This upright divides a toy stand: main bay right, low bay left. Positions are mm forward of its rear edge / above the floor.

- Worktop rests at 523; M4 bolts come down at 40 and 188.
- Main shelves and rails, M4 threads in their ends: 33/380, 207/334, 231/335, 55/177, 229/131, 254/132. The 10 x 1.5 bolt heads below the table mustn't stand proud.
- Roof post, right face: 4 mm countersunk screw at 17.5/507; 6 mm dowel, 9 deep, at 17.5/468.
- Doll's table, left, 12 thick, underside at 293: tongue 120 to 130 wide, 5 long, centred at 126; M4 threads at 44/299 and 208/299. It may put 250 N here.
- Low shelf, left: M4 threads at 55/148 and 229/101; 6 mm dowel, 9 deep, at 258/118.

The stand's centre of gravity is at 130/330; it must stay upright on 10 degrees. Adults carry it by its sides. 10,000 a year.

Most of this panel is a drilling pattern, so it is flat 12 mm MDF, routed, with maple-grain paper faces and painted edges.

Shelf bolts pass through 4.5 mm holes. The heads below the table sit in 2 mm recesses. For the worktop, 8 mm barrel nuts lie 15 mm below the top edge, in blind holes from the right face.

The table's tongue rests in a groove 146 x 12.4 mm and 5.5 mm deep, which leaves 6.5 mm of board. At 250 N the bearing pressure is about 250/(116 x 4) = 0.5 MPa.

The panel is about 300 mm deep near the floor and 230 mm at the top. A 23 mm high arch leaves two feet, so a bump between them doesn't rock it. With 40 mm corner radii the rear foot touches 40 mm forward, 90 mm behind the centre of gravity: atan(90/330) = 15 degrees. A 100 x 25 mm slot near the top is the handhold. Adult fingers are up to about 20 mm thick, so a slot 15 mm high would be 5 mm too low for them. The slot leaves 24.5 mm of board above it and lies between the worktop's two bolts. The other hand needs the same 100 x 25 mm slot in the stand's right side, which is asked of that panel's designer.

CAD program (FreeCAD, mm):

```python
"""Middle side, lying on its left face (z = 0): x = 0 is the rear edge, -x is forward, and y is the height above the floor."""

import FreeCAD as App
import Part
from FreeCAD import Vector

BOTH = (-1, 1)
T = 12
EDGE = 1
ROUTED_R = 5
RUN = 0.5
BOLT = (4, 10, 35)
BOLT_SEAT = 2
POST_SCREW = (4, 8, 25)
NUT_D, NUT_SET = 8, 15  # M4 barrel nut
NUT_TAIL = 3.5
BOLT_BORE = 26
DOWEL_D = 6
DEPTH = 302
FOOT, FOOT_R, ARCH, ARCH_BLEND, REAR_R = 62, 40, 23, 60, 20
TALL_H, TALL_TOP, TALL_BULGE, TALL_R = 523, 230, 12, 35
LOW_H = 293
GRIP_AT, GRIP_L, GRIP_W = (-120, 486), 100, 25  # adult fingers are up to about 20 thick
SPARE_HOLE = (-252, 80)  # an empty bolt hole in both sides of the side bay
TOP_BOLTS = (-40, -188)
TABLE_REAR = 10
TABLE_D = 272
TABLE_NUTS = (-44, -208)
TONGUE_OUT = 5
GROOVE_L = 146
GROOVE_W = 12.4
TABLE_Y = TABLE_REAR - TABLE_D / 2
SLOPE, SHELF_D, SHELF_PITCH = 15, 215, 180
RAIL_BOLT = 2  # above the shelf, whose edge keeps the nut in and leaves its slot free
RAIL_DOWEL = 18  # above the shelf: the short rail's end dowels take a pull on its lip
TILT = App.Rotation(Vector(1, 0, 0), SLOPE)
UPPER = App.Placement(Vector(0, -17.5, 390.5), TILT)
LOWER = App.Placement(Vector(0, -40, 187.5), TILT)
SHORT = App.Placement(Vector(0, -40, 158), TILT)
SHELF_BOLTS = [(s * SHELF_PITCH - SHELF_D) / 2 for s in BOTH]
POST_W = 35
POST_SCREW_Z = 507
POST_DOWEL_Z = 468
DOWEL_IN_SIDE = 9
POST_Y = -POST_W / 2


def on_side(shelf, y, z):
    """A point of a sloping shelf, as seen on the side."""
    p = shelf.multVec(Vector(0, y, z))
    return p.y, p.z


TABLE_JOINTS = [(y, LOW_H + T / 2) for y in TABLE_NUTS]
LONG_JOINTS = [on_side(shelf, y, -T / 2) for shelf in (UPPER, LOWER) for y in SHELF_BOLTS]
RAIL_JOINTS = [on_side(shelf, -SHELF_D - T / 2, RAIL_BOLT) for shelf in (UPPER, LOWER)]
SHORT_JOINTS = [on_side(SHORT, y, -T / 2) for y in SHELF_BOLTS]
SHORT_RAIL_JOINT = on_side(SHORT, -SHELF_D - T / 2, RAIL_DOWEL)
SUNK_JOINTS = [p for p in LONG_JOINTS + RAIL_JOINTS if p[1] < LOW_H]  # the heads inside the side bay are sunk
POST_JOINT, POST_DOWEL = (POST_Y, POST_SCREW_Z), (POST_Y, POST_DOWEL_Z)


def bore(points, d, depth, face=0):
    """Cutters from the face at z = 0 or T; a negative depth goes down."""
    return [Part.makeCylinder(d / 2, abs(depth), Vector(x, y, face), Vector(0, 0, depth)) for x, y in points]


def plate(curves):
    wire = Part.Wire([c.toShape() for c in curves])
    return Part.Face(wire).extrude(Vector(0, 0, T))


def side_blank():
    top_front, top_rear = Vector(-TALL_TOP, TALL_H, 0), Vector(0, TALL_H, 0)
    rear, front = Vector(0, 0, 0), Vector(-DEPTH, 0, 0)
    arch_rear, arch_front = Vector(-FOOT, 0, 0), Vector(FOOT - DEPTH, 0, 0)
    chord = top_front - front
    bulge = Vector(-chord.y, chord.x, 0).normalize() * TALL_BULGE
    side = plate([
        Part.LineSegment(top_front, top_rear),
        Part.LineSegment(top_rear, rear),
        Part.LineSegment(rear, arch_rear),
        Part.Arc(arch_rear, Vector(-DEPTH / 2, ARCH, 0), arch_front),
        Part.LineSegment(arch_front, front),
        Part.Arc(front, (front + top_front) * 0.5 + bulge, top_front),
    ])
    for corner, radius in (
        (arch_rear, ARCH_BLEND),
        (arch_front, ARCH_BLEND),
        (rear, FOOT_R),
        (front, FOOT_R),
        (top_front, TALL_R),
        (top_rear, REAR_R),
    ):
        middle = corner + Vector(0, 0, T / 2)
        edge = min(side.Edges, key=lambda e: e.CenterOfMass.distanceToPoint(middle))
        side = side.makeFillet(radius, [edge])

    x, y = GRIP_AT
    r = GRIP_W / 2
    s = GRIP_L / 2 - r
    a, b = Vector(x - s, y - r, 0), Vector(x + s, y - r, 0)
    c, d = Vector(x + s, y + r, 0), Vector(x - s, y + r, 0)
    grip = plate([
        Part.LineSegment(a, b),
        Part.Arc(b, Vector(x + s + r, y, 0), c),
        Part.LineSegment(c, d),
        Part.Arc(d, Vector(x - s - r, y, 0), a),
    ])
    side = side.cut(grip)
    return side.makeFillet(EDGE, [e for e in side.Edges if e.BoundBox.ZLength < T / 2])


side = side_blank()
side = side.cut(bore([POST_JOINT], POST_SCREW[0] + RUN, T))
side = side.cut(Part.makeCone(POST_SCREW[1] / 2, 0, POST_SCREW[1] / 2, Vector(*POST_JOINT, 0)))
side = side.cut(bore([POST_DOWEL], DOWEL_D, -DOWEL_IN_SIDE, T))

# Bolt holes in the top edge, crossed by holes for barrel nuts from the face at z = T
top_bolts = [
    Part.makeCylinder((BOLT[0] + RUN) / 2, BOLT_BORE, Vector(y, TALL_H, T / 2), Vector(0, -1, 0))
    for y in TOP_BOLTS
]
side = side.cut(top_bolts)
side = side.cut(bore([(y, TALL_H - NUT_SET) for y in TOP_BOLTS], NUT_D, -(T / 2 + NUT_TAIL), T))

bolts = [*LONG_JOINTS, *RAIL_JOINTS, *TABLE_JOINTS, *SHORT_JOINTS, SPARE_HOLE]
side = side.cut(bore(bolts, BOLT[0] + RUN, T))
side = side.cut(bore(SUNK_JOINTS, BOLT[1] + RUN, BOLT_SEAT))
side = side.cut(bore([SHORT_RAIL_JOINT], DOWEL_D, DOWEL_IN_SIDE))

groove = Part.makeBox(GROOVE_L, GROOVE_W, TONGUE_OUT + RUN, Vector(TABLE_Y - GROOVE_L / 2, LOW_H, 0))
groove = groove.makeFillet(ROUTED_R, [e for e in groove.Edges if e.BoundBox.ZLength > TONGUE_OUT])
result = side.cut(groove)
Part.show(result)
```
